- Two wire baskets for bags stand side by side on a freezer's lowest shelf. This is the upper edge of one: 6,000 a year.
- Datum: basket centre, on the shelf's surface.
- Sideways: the next basket's centre is 300 mm away; the chamber wall is 153.8 mm away at the back.
- Front to back: closed door 195 mm in front, a step in the chamber wall 195 mm behind.
- Above: the next shelf's beams, 222 mm up at the front and 217 mm at the back.
- Fingers hook over the front to pull the basket out, so they need about 45 mm under the beam there.
- The basket's 2.5 mm wires, eight across and seven front to back, lean outward 6 degrees and are welded to the rim's inside.
- Contents: 50 kg / 2 = 25 kg.
- Cold to -35 °C; hands and bags must not snag.

Bags need height, but fingers need a gap at the front. So the rim runs 208 mm above the shelf at sides and back, and dips by 34 mm across the front. Under the beam that leaves 46 mm for the fingers; a level rim would leave 12 mm. At the back it clears the beam by 6 mm.

It is one S235 wire, 5 mm thick, twice the wires that it holds together. Outside it measures 297 x 341 mm. That leaves 3 mm between the two baskets and about 5 mm to the chamber wall, so each slides out alone.

All bends have a 10 mm radius. The 34 mm drop still has 14 mm of straight wire between its two bends. The wire's ends meet in the middle of the back, away from the hand.

The rim is coated after welding, which covers the joint and the wire crossings. Lifting a full basket by its rim is still to be tested.

The part in OpenSCAD (millimetres):

```openscad
// Basket rim.

$fn = 96;

BUTT = 0.05;
BASKET_HALF = 146;
BASKET_REACH = 168;
BASKET_H = 208;
BASKET_DIP = 34;
RIM_D = 5;
RIM_BEND = 10;

function unit(v) = v / norm(v);

// v turned by angle a about the unit axis k
function turned(v, k, a) = v * cos(a) + cross(k, v) * sin(a) + k * (k * v) * (1 - cos(a));

// Direction of leg i, and the axis and angle of the bend at corner i
function leg(c, i) = unit(c[i + 1] - c[i]);
function bend_axis(c, i) = unit(cross(leg(c, i - 1), leg(c, i)));
function bend_angle(c, i) = acos(leg(c, i - 1) * leg(c, i));

// Side vector of leg i, carried along the wire without twist
function side(c, i, up) =
    i == 0 ? up : turned(side(c, i - 1, up), bend_axis(c, i), bend_angle(c, i));

// Circle of n points around p, square to the direction t
function ring(p, t, u, d, n) =
    [for (j = [0 : n - 1]) p + d / 2 * (u * cos(360 * j / n) + cross(t, u) * sin(360 * j / n))];

// Wire, bent to radius r at each corner; up is square to the first leg
module bent(corners, d, r, up = [0, 0, 1]) {
    n = $fn;
    steps = ceil(n / 4);
    last = len(corners) - 1;

    rings = [
        ring(corners[0], leg(corners, 0), up, d, n),
        for (i = [1 : last - 1])
            let (
                t = leg(corners, i - 1),
                u = side(corners, i - 1, up),
                k = bend_axis(corners, i),
                a = bend_angle(corners, i),
                centre = corners[i] - t * r * tan(a / 2) + r * cross(k, t)
            )
            for (s = [0 : steps])
                let (ts = turned(t, k, a * s / steps))
                ring(centre - r * cross(k, ts), ts, turned(u, k, a * s / steps), d, n),
        ring(corners[last], leg(corners, last - 1), side(corners, last - 1, up), d, n)
    ];
    m = len(rings);

    polyhedron(
        points = [for (q = rings) for (p = q) p],
        faces = [
            [for (j = [0 : n - 1]) j],
            for (i = [0 : m - 2]) for (j = [0 : n - 1])
                let (j1 = (j + 1) % n)
                [i * n + j, (i + 1) * n + j, (i + 1) * n + j1, i * n + j1],
            [for (j = [n - 1 : -1 : 0]) (m - 1) * n + j]
        ],
        convexity = 6
    );
}

RIM_HALF = [
    [BUTT, BASKET_REACH, BASKET_H],
    [BASKET_HALF, BASKET_REACH, BASKET_H],
    [BASKET_HALF, -BASKET_REACH, BASKET_H],
    [BASKET_HALF, -BASKET_REACH, BASKET_H - BASKET_DIP]
];
BASKET_RIM = concat(
    RIM_HALF,
    [for (i = [len(RIM_HALF) - 1 : -1 : 0]) [-RIM_HALF[i][0], RIM_HALF[i][1], RIM_HALF[i][2]]]
);

bent(BASKET_RIM, RIM_D, RIM_BEND);
```
